We need the upper hull of a pool robot, 50,000 a year. It floods in use and hangs from its handle with 90 N. Take the centre of the joint with the tray as datum, z up.

The tray's rim is 330 mm across. Two tongues on it, at ±y, radius 161.4 to 163.2, are 12 mm wide and rise 6 mm; if they arrive at ±x the tray must stay off. You hold the filter's 322 mm rim down at z -3. Latch hooks, 24.6 mm wide, catch at z -1, radius 155, on the diagonals; a finger must get behind them.

A sealed housing, 153 mm across its screw ears, hangs through the middle. Four further ears, 3 mm thick with 5.8 mm holes, rest on you at z 51, radius 83.5, at 42, 138, 222 and 318°. A turret up to 200 mm across is screwed down on top of them, with 2.9 mm screws from below. Pumps under it draw their water up through the gap round the housing, which must stay open. Handle eyes, 4 mm thick, turn on 4 mm pins along x at x ±108.5, z 57, each beside a 2 mm rubber ring. The handle folds to either side and needs a rest there: its bow then lies at y ±113.5 to ±124.5, its underside at z 51. Trapped air must escape upward.

A thin open shell with many seats suits injection moulding; ABS at 3 mm gives a stiff, clean outside. The skirt runs into a steep chamfer and a nearly flat deck.

The deck carries housing, turret and handle, so 22 radial ribs stiffen it, and a ring surrounds the 156 mm opening. One 4 mm vent in each bay between ribs lets the air up into the turret; a bay without one would keep a bubble.

Four spigots pass through the housing's ears and locate ear and turret together. Their uneven angles keep the housing from going in a quarter turn off.

Each latch gets a notch 31 mm wide, with room for a finger, and a shelf with a 1.2 mm bead for the hook to snap over. Ribs inside the rim centre the tray and press on the filter. Pockets at ±y take the tongues; at ±x a rib stands in their way. The handle's eyes sit between pairs of 3 mm ears, close enough to squeeze the rubber rings.

The part in build123d (millimetres):

```python
"""Cover. Here z is the height above the robot's belly, so the brief's datum, the joint with the tray, lies at z 53."""

import functools
import math
from build123d import *

WALL, SHELL_WALL = 2.5, 3
DRAFT, PIN_DRAFT = 1, 0.55
CLEAR_D = 3.3
RIM_R = 165
JOINT_Z = 53  # where tray and cover meet
FILTER_Z = 48  # seat of the filter
KEY_ANGLES, KEY_R, KEY_T, KEY_W, KEY_H = (90, 270), 161.4, 1.8, 12, 6
FRICTION_GAP = 1.6
LATCH_ANGLES = (45, 135, 225, 315)
NOTCH_W, NOTCH_R = 31, 149
SHELF_Z, BEAD, BEAD_R = 52, 1.2, 155.2  # the hook's catch
SKIRT_Z = 78
CHAMFER_R, CHAMFER_Z = 151, 94
DECK_R, DECK_Z, OPENING_R = 101, 104, 78
MOUNT_R, SPIGOT_D = 83.5, 5.6
MOUNT_ANGLES = (42, 138, 222, 318)  # uneven, so that housing and turret can't go on a quarter turn off
DECK_RIBS = (-4, 4, 22, 34, 56, 68, 90, 112, 124, 146, 158)  # angles over half a turn
DECK_VENTS = (0, 13, 28, 51, 62, 79, 101, 118, 129, 152, 167)  # one in each bay between those ribs
DECK_VENT_R, DECK_VENT_D = 85, 4
HANDLE_X, HANDLE_Z = 108.5, 110
HANDLE_RISE = 113.5
HANDLE_T = 11
HANDLE_W = 12
EYE_T = 4
EAR_T = 3
PIVOT_HOLE_D = 4.2
FILTER_T = 2
STEP_Z = FILTER_Z + FILTER_T
LID_T = 3
QUARTERS = (0, 90, 180, 270)
VIA = "via"


def lean(height, angle=DRAFT):
    return height * math.tan(math.radians(angle))


def polar(r, angle):
    return r * math.cos(math.radians(angle)), r * math.sin(math.radians(angle))


def level(z):
    return Plane.XY.offset(z)


def figure(points, plane=Plane.XY):
    """A face through corners (u, v) or (u, v, radius); (u, v, VIA) is a point on an arc between its neighbours."""
    if sum(p[0] * q[1] - q[0] * p[1] for p, q in zip(points, [*points[1:], points[0]])) < 0:
        points = points[::-1]
    runs = []
    for k, p in enumerate(points):
        here, before, after = (Vector(*q[:2]) for q in (p, points[k - 1], points[(k + 1) % len(points)]))
        if len(p) == 2 or not p[2]:
            runs.append([here])
        elif p[2] == VIA:
            runs.append([before, here, after])
        else:
            a, b = (before - here).normalized(), (after - here).normalized()
            half = math.acos(a.dot(b)) / 2
            reach, sag = p[2] / math.tan(half), p[2] / math.sin(half) - p[2]
            runs.append([here + a * reach, here + (a + b).normalized() * sag, here + b * reach])
    edges = []
    for run, following in zip(runs, runs[1:] + runs[:1]):
        if len(run) == 3:
            edges.append(Edge.make_three_point_arc(*run))
        if (run[-1] - following[0]).length > 1e-6:
            edges.append(Edge.make_line(run[-1], following[0]))
    return plane * Face(Wire(edges))


def block(u0, u1, v0, v1, plane=Plane.XY, r=0):
    return figure([(u0, v0, r), (u1, v0, r), (u1, v1, r), (u0, v1, r)], plane)


def discs(d, plane=Plane.XY, places=((0, 0),)):
    return [plane * (Pos(*p) * Face(Wire.make_circle(d / 2))) for p in places]


def around(face, angles):
    return [Rot(0, 0, a) * face for a in angles]


def ring_of(r, angles):
    return [polar(r, a) for a in angles]


def section(points):
    """A half section (r, z) to revolve about z."""
    return figure(points, Plane.XZ)


def inset(line, depth):
    """The inner skin of a shell whose outer skin runs upward along line (r, z, radius)."""
    ways = [(Vector(*b[:2]) - Vector(*a[:2])).normalized() for a, b in zip(line, line[1:])]
    skin = []
    for p, a, b in zip(line, ways[:1] + ways, ways + ways[-1:]):
        shift = Vector(-a.Y - b.Y, a.X + b.X) * (depth / (1 + a.dot(b)))
        radius = max(p[2] - math.copysign(depth, a.cross(b).Z), 0.5) if len(p) > 2 else 0
        skin.append((p[0] + shift.X, p[1] + shift.Y, radius))
    return skin


def filled(line, depth=0, below=0):
    """The half section of all that lies within a shell's skin, from its rim up."""
    skin = inset(line, depth)
    rim = line[0][1] - below
    return section([(0, rim), (skin[0][0] + lean(below), rim), *skin[1:-1], (0, skin[-1][1])])


COVER_LINE = [(RIM_R, JOINT_Z), (RIM_R - 0.4, SKIRT_Z, 3), (CHAMFER_R, CHAMFER_Z, 8), (DECK_R, DECK_Z, 6), (0, DECK_Z)]
MOUNTS = ring_of(MOUNT_R, MOUNT_ANGLES)
RIM_RIBS = [q + a for q in QUARTERS for a in (-24, -8, 8, 24)] + [a - 90 for a in KEY_ANGLES]


@functools.cache
def cover_body(depth=0, below=0):
    with BuildPart() as body:
        revolve(filled(COVER_LINE, depth, below), Axis.Z)
    return body.part


@functools.cache
def notch(grow=0):
    """Room for a latch's hook and a finger."""
    with BuildPart() as room:
        extrude(block(NOTCH_R - 15, RIM_R + 10, -NOTCH_W / 2 - grow, NOTCH_W / 2 + grow, level(SHELF_Z - grow)), 55, taper=-DRAFT)
        extrude(figure([(NOTCH_R - grow, SHELF_Z - grow), (RIM_R + 12, SHELF_Z - grow), (RIM_R + 12, SHELF_Z + 56),
                        (NOTCH_R - grow - 9, SHELF_Z + 56)], Plane.XZ), NOTCH_W, both=True, mode=Mode.INTERSECT)
    return room.part


@functools.cache
def make_cover():
    lip = RIM_R - 2.6
    with BuildPart() as cover:
        add(cover_body())
        revolve(section([(0, STEP_Z), (lip - 0.1, STEP_Z), (lip, JOINT_Z), (0, JOINT_Z)]), Axis.Z)
        # The inside, less the notches' walls and the ribs that centre the tray and clamp the filter
        with BuildPart(mode=Mode.SUBTRACT):
            add(cover_body(SHELL_WALL, 5))
            extrude(discs(2 * RIM_R, level(JOINT_Z)), -5)
            with PolarLocations(0, 4, LATCH_ANGLES[0]):
                add(notch(WALL), mode=Mode.SUBTRACT)
            extrude(around(block(RIM_R - 8, RIM_R, -0.6, 0.6, level(STEP_Z)), RIM_RIBS), 45, taper=-PIN_DRAFT, mode=Mode.SUBTRACT)
            extrude(around(block(OPENING_R + 1, CHAMFER_R + 5, -0.7, 0.7, level(CHAMFER_Z - 3)), [h + a for h in (0, 180) for a in DECK_RIBS]),
                    12, taper=-PIN_DRAFT, mode=Mode.SUBTRACT)
        with PolarLocations(0, 4, LATCH_ANGLES[0]):
            add(notch(), mode=Mode.SUBTRACT)
        bead = figure([(BEAD_R, SHELF_Z), (BEAD_R + 0.5, SHELF_Z + BEAD), (BEAD_R + 1.3, SHELF_Z + BEAD), (BEAD_R + 5, SHELF_Z)], Plane.XZ)
        extrude(around(bead, LATCH_ANGLES), 8, both=True)
        # Pockets for the tray's keys
        pocket = block(KEY_R - 1, KEY_R + KEY_T + 0.25, -KEY_W / 2 - 0.3, KEY_W / 2 + 0.3, level(JOINT_Z))
        extrude(around(pocket, KEY_ANGLES), KEY_H + 0.5, taper=PIN_DRAFT, mode=Mode.SUBTRACT)
        # Vents let the air under the deck up into the turret as the robot sinks
        extrude(discs(DECK_VENT_D, level(DECK_Z), ring_of(DECK_VENT_R, [h + a for h in (0, 180) for a in DECK_VENTS])), -SHELL_WALL, mode=Mode.SUBTRACT)
        # Opening for the housing, with its stiffening ring, and the spigots that locate housing and turret
        revolve(section([(OPENING_R - 1, CHAMFER_Z - 3.5), (OPENING_R + 2, CHAMFER_Z - 3.5), (OPENING_R + 2.2, DECK_Z - 1), (OPENING_R - 1, DECK_Z - 1)]), Axis.Z)
        extrude(discs(2 * OPENING_R + 0.6, level(CHAMFER_Z - 5)), 15, taper=DRAFT, mode=Mode.SUBTRACT)
        extrude(discs(SPIGOT_D, level(DECK_Z), MOUNTS), LID_T + 1, taper=DRAFT)
        extrude(discs(CLEAR_D + 0.3, level(DECK_Z - SHELL_WALL), MOUNTS), 8, taper=DRAFT, mode=Mode.SUBTRACT)
        # Ears and rests of the handle
        with PolarLocations(0, 2):
            add(handle_ears())
        extrude(discs(4, level(DECK_Z - 5), ring_of(HANDLE_RISE + HANDLE_T - 1.5, (90, 270))), HANDLE_Z - HANDLE_W / 2 - DECK_Z + 5, taper=5)
    return cover.part


@functools.cache
def handle_ears():
    foot = DECK_Z - 3.3
    with BuildPart() as ears:
        for x in (HANDLE_X - EYE_T / 2 - EAR_T, HANDLE_X + EYE_T / 2 + FRICTION_GAP - 0.2):
            extrude(block(x, x + EAR_T, -12, 12, level(foot)), 17, taper=0.6)
        extrude(figure([(-9, foot), (9, foot), (4.3, HANDLE_Z + 5.5, 4.5), (-4.3, HANDLE_Z + 5.5, 4.5)], Plane.YZ), RIM_R, mode=Mode.INTERSECT)
        extrude(discs(PIVOT_HOLE_D, Plane.YZ, [(0, HANDLE_Z)]), RIM_R, mode=Mode.SUBTRACT)
    return ears.part


result = make_cover()
```
